- Clamps one copper wire, 14 to 4 AWG (up to 21 mm², about 6 mm over the strands), to a breaker terminal at 20 A, 600 V.
- Datum: centre of its foot, on the axis of the screw hole in a copper strap, which is 10 mm wide at the breaker's line end and 13.5 mm at its load end.
- An M4 screw comes up through the strap at the datum and reaches 5 mm above it. It must not press into the wire.
- An M8 x 12 clamping screw comes down on the same axis, tightened to 5 N m, which presses on the wire with about 3.1 kN.
- The wire enters level, along the strap.
- Case cheeks 14.4 mm apart stand on both sides and stop the terminal from turning. The case cover lies 20 mm above the strap, with an opening 12 mm wide over the clamping screw.
- Six per breaker, 18,000 a year.

Every feature except the two threads can lie in one cross-section, so the lug is sawn from a hollow 6061-T6 extrusion in 12 mm lengths. It is then drilled and tapped from both sides and tinned for contact with copper.

The section is 14 mm wide, which leaves 0.4 mm between the cheeks, and 19.5 mm high. The mouth, 8.6 x 6.5 mm, takes a 4 AWG stranded wire. Under it the floor is 5.5 mm thick, so the M4 screw gets 5 mm of thread and ends 0.5 mm below the floor's top. Above it, 7.5 mm of metal gives the M8 screw nearly a diameter of thread in aluminium.

Both heights allow for tolerances. The M4 screw is 8 mm long with a tolerance of 0.29 mm, so it could stand that far above a 5 mm floor and press into the wire; in the 5.5 mm floor the longest screw still ends 0.21 mm below the top. A lug 20 mm high would fill all the room under the cover, and one slightly over size would hold the cover off its seat; at 19.5 mm it leaves 0.5 mm. The 7.5 mm of metal for the M8 thread is enough: 3,100 N over half of a cylinder 8 mm across and 7.5 mm long is a shear of 33 MPa.

The side walls carry the clamping force in tension: 3,100 N over 2 x 2.7 x 12 mm is 48 MPa, far below yield.

The model, in CadQuery:

```python
"""Lug."""

import cadquery as cq

LUG_L = 12
LUG_H = 19.5  # 0.5 below the cover
LUG_FLOOR = 5.5  # 0.5 above the end of the M4 screw

body = (
    cq.Workplane("XY")
    .box(14, LUG_L, LUG_H, centered=(True, True, False))
    .edges("|Y")
    .fillet(1)
)

slot = (
    cq.Workplane("XY", origin=(0, 0, LUG_FLOOR))
    .box(8.6, 2 * LUG_L, 6.5, centered=(True, True, False))
    .edges("|Y")
    .fillet(1)
)

upper_hole = (
    cq.Workplane("XY", origin=(0, 0, LUG_FLOOR + 4))
    .circle(8 / 2)
    .extrude(LUG_H - (LUG_FLOOR + 4))
)
lower_hole = cq.Workplane("XY").circle(4 / 2).extrude(LUG_FLOOR)

result = body.cut(slot).cut(upper_hole).cut(lower_hole)
```
